A finger grip is needed for a stainless lid of about 0.2 kg, which also serves as a food tray. The lid is 0.6 mm thick and has a 3.1 mm hole in a round seat, 16 mm across, raised 2 mm from the tray's floor; nothing may reach below that floor when the tray stands on a table. Parts of the grill pass 11.7 mm above the seat when it is shut. The grip gets washed with the lid, and is warmed to 100 °C in the closed grill. It must never come loose. The quantity is 60,000 a year.

A screw would need a nut under the lid and could loosen in washing, so the knob is riveted. It is cold headed from stainless 304 wire, like the lid in corrosion and soft enough to upset.

Bare steel burns fingers within a second from about 65 to 70 °C, and the knob reaches 100 °C, at least 30 °C too hot to touch. A plastic grip wouldn't cure that, since plastic burns as fast from about 90 °C, so whoever opens the grill hot has to be warned. The lid's designer is asked for a hot-surface mark 15 mm high, etched into the tray's floor with its middle 25 mm from the knob's, clear of the seat and in plain sight. The writer of the instructions is asked to say that the lid is lifted only once the grill has cooled.

The head is 9 mm across and 3 mm thick, on a 5 mm neck that leaves 4 mm under it for fingertips. The whole knob stands 7 mm above the seat, with 4.7 mm to spare below the passing parts. Its top edge is rounded to 2 mm.

The neck's shoulder bears on the lid, and a 3 mm shank passes through the hole. The tail is upset to 4.6 mm across and 1.2 mm high, within the 2 mm under the seat. To fill that head, the shank starts 1.2 × (4.6/3)² = 2.8 mm longer than the lid is thick.

CAD program (FreeCAD, mm):

```python
"""Lid knob."""

import FreeCAD as App
import Part
from FreeCAD import Vector

LID_T = 0.6
KNOB_D, KNOB_H, KNOB_HEAD, KNOB_NECK, KNOB_SHANK, KNOB_TAIL = 9, 7, 3, 5, 3, (4.6, 1.2)

riveted = True

d, h = KNOB_TAIL if riveted else (KNOB_SHANK, KNOB_TAIL[1] * (KNOB_TAIL[0] / KNOB_SHANK) ** 2)

head = Part.makeCylinder(KNOB_D / 2, KNOB_HEAD, Vector(0, 0, KNOB_H - KNOB_HEAD))
head = head.makeFillet(2, [e for e in head.Edges if e.BoundBox.ZMin > KNOB_H - 0.01])
head = head.makeFillet(0.5, [e for e in head.Edges if e.BoundBox.ZMax < KNOB_H - KNOB_HEAD + 0.01])
neck = Part.makeCylinder(KNOB_NECK / 2, KNOB_H - KNOB_HEAD)

# shank and riveted tail
shank = Part.makeCylinder(KNOB_SHANK / 2, LID_T + h, Vector(0, 0, -LID_T - h))
tail = Part.makeCylinder(d / 2, h, Vector(0, 0, -LID_T - h))

result = head.fuse(neck).fuse(shank).fuse(tail).removeSplitter()
Part.show(result)
```
